Design the seat that holds a front caster on a 600 kg load carrier. Take the caster's swivel axis and the top of the base plate as datums.

The caster rises through a 144 mm hole in the base plate. Its own top plate, 4 mm thick, must bear against your seat 67 mm above the datum, and has four holes for M8 on 80 mm across the vehicle by 60 mm along it. Towards the middle of the vehicle, 104 mm from the axis, stands the side of a lengthwise rib, 45 mm high, which may back your piece. Outward, the skirt's inside is 108 mm away, closing in to 93 at 60 mm ahead of the axis.

With a tall load off centre and the brakes on, the caster pushes up with 3.5 kN. The seat becomes part of the welded chassis. Left and right sides each need one, so 600 a year.

A bridge over the hole does it: one strip of 8 mm S235, 110 mm wide, laser-cut and bent to a U with 10 mm inside radii. Two bends replace three plates and two weld seams, and S235 folds easily.

The legs stand on the base plate, clear of the 144 mm hole. The inner one lies along the rib with 0.1 mm of gap, so it can be welded to it as well. The outer leg's middle is 80 mm from the axis, which keeps its face at least 9 mm inside the skirt.

Between leg middles the span is 180 mm. Taken as a simple beam with the push at one point, the top sees 3,500 × 100 × 80 / 180 = 156 Nm. Its 110 × 8 mm section has 1,173 mm³, so the stress is 133 MPa, below the 235 at which it yields.

The four holes are tapped M8 in the full 8 mm, so the caster is screwed on from below without nuts. Turned half round, the same piece serves the other side.

The part in FreeCAD (millimetres):

```python
"""Caster seat. The origin lies on the swivel axis, in the face that the caster bears on, 67 above the top of the base plate; +X points outward."""

import FreeCAD as App
import Part
from FreeCAD import Vector

SIDES = (-1, 1)  # left, right; as ends: rear (service end), front
CORNERS = [(s, e) for e in SIDES for s in SIDES]
WELD_GAP = 0.1
BASE_Z = 25
BASE_T = 8
DECK = BASE_Z + BASE_T
RIB_T = 12
RIB_X = 110
CASTER_X = 220
CASTER_H = 100
CASTER_HOLES = (80, 60)
SEAT_T, SEAT_R, SEAT_OUTER_X, SEAT_L = 8, 10, 300, 110  # front casters
SEAT_LEG_XS = (RIB_X + RIB_T / 2 + WELD_GAP + SEAT_T / 2, SEAT_OUTER_X)  # the inner leg lies along the long rib


def grid_of(pitches, about=(0, 0)):
    return [(about[0] + s * pitches[0] / 2, about[1] + e * pitches[1] / 2) for s, e in CORNERS]


def rounded_block(x0, x1, top, r):
    """Block from the feet of the seat up to top, its two long top edges rounded."""
    bottom = DECK - CASTER_H
    block = Part.makeBox(x1 - x0, SEAT_L, top - bottom, Vector(x0, -SEAT_L / 2, bottom))
    edges = [e for e in block.Edges if abs(e.CenterOfMass.z - top) < 1e-4 and abs(e.CenterOfMass.y) < 1e-4]
    return block.makeFillet(r, edges)


def holes(places, d, z, depth):
    return [Part.makeCylinder(d / 2, depth, Vector(x, y, z)) for x, y in places]


def make_caster_seat():
    x0, x1 = [x - CASTER_X for x in SEAT_LEG_XS]
    outside = rounded_block(x0 - SEAT_T / 2, x1 + SEAT_T / 2, SEAT_T, SEAT_R + SEAT_T)
    inside = rounded_block(x0 + SEAT_T / 2, x1 - SEAT_T / 2, 0, SEAT_R)
    seat = outside.cut(inside)
    return seat.cut(holes(grid_of(CASTER_HOLES), 8, -1, SEAT_T + 2))


result = make_caster_seat()
Part.show(result)
```
